Owners take this cover off by hand to lift out a robot vacuum's brush roller. Datum: the roller's axis, 20 mm above the floor; x forward, y left of the robot's middle. The roller has a 20 mm radius and sweeps y -69 to 77. The carrying frame's underside is at height 11, with slots 3.6 x 8.6 at x -34.8, y -55 and 58, slots 8.2 x 2 at x -32, y -68 and 70, and bars at x 30.4 to 33, height 16 to 19, y -72 and 76. The roller's end cap needs support at height 13, y -74.5. The drive, 13.8 in radius, ends at y 92.8; a rolling seal needs the rear open within 43 of the middle. The belly's underside is at height 11 too, and its opening spans x -41 to 26, y -89 to 94.7, with bays 20.6 wide to x 42 at both bars. Edges push with 20 N; the 70 mm tyres, axle at x 4, should meet high ones first. 200,000 a year.

Hands must open it, yet a door edge must not. I mould it in ABS as a tray 65.5 x 182.5 mm with a 1.8 mm floor, 4 mm above the ground, so that the latches come with it.

The mouth is 34.6 x 148.5 mm, 6 mm longer than the roller's chord at the top of that floor. The front rises as a ramp, 5.5 mm over 7.5 mm, which lies behind the tyres' outline. Low edges lift the guard, and high ones meet rubber.

Two hooks enter the rear slots. In front, two U-shaped springs catch over the bars by 0.75 mm, and their finger tabs lie at height 12, above the belly's underside. Two lugs in the long slots take the 20 N, so neither hooks nor latches carry it.

A small post holds the roller's cap up. The rim is cut away for the drive and the rolling seal. Windows under the hooks' barbs let the mould form them without slides.

CAD program (build123d, mm):

```python
"""Roller guard. x counts from the robot's centre, which lies 9 ahead of the roller's axis; z counts from the floor."""

import math
from functools import cache
from build123d import *

DRAFT = 0.5
SHUT_OFF = 4  # degrees by which an edge leans where the mould's halves shut on each other
COVE = 0.8
ROLLER_X = -9
ROLLER_Z = 20
ROLLER_Y = (-70.5, 78.5)
GUARD_X, GUARD_Y, GUARD_Z, MOUTH_X, MOUTH_Y = (-49, 16.5), (-88.5, 94), (4, 5.8), (-27, 7.6), (-69.5, 79)
GUARD_LATCH_Y, GUARD_HOOK_Y = (-72, 76), (-55, 58)
GUARD_RAMP = (7.5, 5.5)  # length and rise of its front edge, which stays inside the tyres' outline
GUARD_TAB_ROOT, GUARD_TAB_Z, GUARD_LOOP_TOP = (20.05, 21.05), (12, 13.7), 26  # the latches' tabs lie sunk in the belly, where no threshold reaches them
LATCH_BAR_Z = (16, 19)
GUARD_LUG_X, GUARD_LUG_Y = (-45, -37), (-68, 70)  # lugs that take the floor's drag off hooks and latches
HOOD_R = 23.3
FRAME_Z = 11
BELLOWS_Y = 43


def outline(*points):
    """A face through points; a third number rounds that corner."""
    area = sum(a[0] * b[1] - b[0] * a[1] for a, b in zip(points, points[1:] + points[:1]))
    face = Face(Wire.make_polygon([p[:2] for p in points[::1 if area > 0 else -1]]))
    return rounded(face, *[p for p in points if len(p) > 2 and p[2] > 0])


def rounded(face, *corners):
    """Rounds the corner nearest to each (x, y, radius)."""
    for x, y, radius in corners:
        face = face.fillet_2d(radius, [min(face.vertices(), key=lambda v: math.hypot(v.X - x, v.Y - y))])
    return face


def rect(xs, ys, r=0):
    return outline((xs[0], ys[0], r), (xs[1], ys[0], r), (xs[1], ys[1], r), (xs[0], ys[1], r))


def span(half, middle=0):
    return middle - half, middle + half


def grown(pair, by):
    return pair[0] - by, pair[1] + by


def prism(sketch, start, end, draft=DRAFT, along="z"):
    """Solids that have the sketch's size at start and narrow toward end. Along x the sketch is (y, z), along y it is (x, z)."""
    plane, way = {"x": (Plane.YZ, 1), "y": (Plane.XZ, -1), "z": (Plane.XY, 1)}.get(along) if isinstance(along, str) else (along, 1)
    start, end, solids = way * start, way * end, []
    for face in [f for s in (sketch if isinstance(sketch, list) else [sketch]) for f in s.faces()]:
        solid = Solid.extrude(face.translate((0, 0, start)), (0, 0, end - start))
        if draft:
            solid = solid.draft([f for f in solid.faces() if abs(f.normal_at().Z) < 0.001], Plane((0, 0, start), z_dir=(0, 0, end - start)), draft)
        solids.append(solid.moved(plane.location))
    return solids


def upright(profile, ys, root, tip, draft=DRAFT):
    """A side profile (x, z) that is as wide as ys at the level root and narrows toward the level tip."""
    return prism(profile, *grown(ys, 1), 0, "y")[0] & prism(rect(span(300), ys), root, tip, draft)[0]


def pad(sketch, start, end, draft=DRAFT, along="z"):
    add(prism(sketch, start, end, draft, along))


def pocket(sketch, start, end, draft=DRAFT, along="z"):
    add(prism(sketch, start, end, draft, along), mode=Mode.SUBTRACT)


def remove(solids):
    add(solids, mode=Mode.SUBTRACT)


def inside_corners(solid, where=lambda p: True):
    """The sharp inside edges of a solid; where picks among them by their middles."""
    normals, found = {}, []
    for face in solid.faces():
        for edge in face.edges().filter_by(lambda e: where(e @ 0.5)):
            normal = face.normal_at(edge @ 0.5)
            if edge in normals and normals[edge].cross(normal).dot(edge % 0.5) > 0.3:
                found.append(edge)
            normals[edge] = normal
    return found


def cove(builder, radius=COVE, where=lambda p: True):
    fillet(inside_corners(builder.part, where), radius)


def guard_tab(y):
    return outline((GUARD_TAB_ROOT[0], y - 9.5), (32, y - 9.5, 7), (32, y + 9.5, 7), (GUARD_TAB_ROOT[0], y + 9.5))


def guard_latch(y):
    """A U-shaped spring with a barb, and a finger tab."""
    front, foot, barb, top = GUARD_X[1], GUARD_TAB_Z[0], LATCH_BAR_Z[1] + 0.05, GUARD_LOOP_TOP
    spring = outline((front - 1.2, FRAME_Z - 1), (front, FRAME_Z - 1), (front + 0.2, top - 1.2, 0.6), (19.85, top - 1.2, 0.6), (20.03, foot), (21.1, foot),
                     (21.2, barb), (22.1, barb), (22.1, barb + 0.65), (21.2, barb + 3.45), (21.05, top, 1), (front - 1, top, 1))
    tab = guard_tab(y) - rect((GUARD_TAB_ROOT[1], 26), span(5.2, y))
    gusset = outline(*[(y + u, GUARD_TAB_Z[1] + v) for u, v in ((-6.5, 0), (6.5, 0), (4, 3), (-4, 3))])  # ties the tab to the spring's leg
    return [upright(spring, span(5, y), FRAME_Z - 1, top + 1, SHUT_OFF), *prism(tab, *GUARD_TAB_Z, 0), *prism(gusset, *GUARD_TAB_ROOT, 0, "x")]


def guard_ramp(lift=0):
    """What lies under the guard's sloping front, on which an edge lifts the roller's frame; with lift, all under that depth of it."""
    (length, rise), x, z = GUARD_RAMP, GUARD_X[1], GUARD_Z[0] + lift
    return prism(outline((x - 2 * length, z - rise), (x + length, z - rise), (x + length, z + 2 * rise)), *grown(GUARD_Y, 1), 0, "y")[0]


@cache
def make_guard():
    z0, z1 = GUARD_Z
    x = GUARD_X[0]
    with BuildPart() as guard:
        pad(rect(GUARD_X, GUARD_Y, 1.5), FRAME_Z, z0)
        chamfer(guard.faces().sort_by(Axis.Z)[0].outer_wire().edges(), 0.8)
        remove(guard_ramp())
        rooms = prism([rect((x + 1.5, ROLLER_X - HOOD_R - 0.1), grown(GUARD_Y, -1.5)), rect((ROLLER_X - HOOD_R + 1.4, GUARD_X[1] - 2.6), grown(GUARD_Y, -1.5))], FRAME_Z, z1)
        remove([room - guard_ramp(z1 - z0) for room in rooms])
        pad(rect(span(5, ROLLER_X), span(0.8, ROLLER_Y[0] - 4)), z1 - 1, ROLLER_Z - 7.05)  # holds the roller's cap up
        pad([rect(GUARD_LUG_X, span(0.8, y)) for y in GUARD_LUG_Y], z1 - 1, FRAME_Z + 3)
        cove(guard, 0.7)
        pocket(rect(span(14.5, ROLLER_X), (90, 99)), FRAME_Z, z1, 0)  # room for the drive
        pocket(rect((x - 1, x + 2.5), span(BELLOWS_Y)), z1, FRAME_Z, -DRAFT)  # room for the bellows when the frame floats
        pocket(rect(MOUTH_X, MOUTH_Y), 0, z1 + 1, 0)
        pocket([rect((MOUTH_X[0] - 5, MOUTH_X[0]), span(0.5, y)) for y in grown(MOUTH_Y, -0.5)], z0, z0 + 0.5, 0)  # shallow grooves underneath, at the ends of the rubber lip that is glued along the mouth's rear edge
        for y in GUARD_LATCH_Y:
            add(guard_latch(y))
        for y in GUARD_HOOK_Y:
            pocket(rect((x + 2.3, x + 3.7), span(4, y)), 0, z1, 0)
            add(upright(outline((x + 3.7, z1 - 1), (x + 4.8, z1 - 1), (x + 4.5, 15), (x + 3.6, 15), (x + 2.7, 13.3), (x + 2.7, 12.85), (x + 3.6, 12.85)), span(4, y), z0, 20, SHUT_OFF))
    return guard.part


result = make_guard()
```
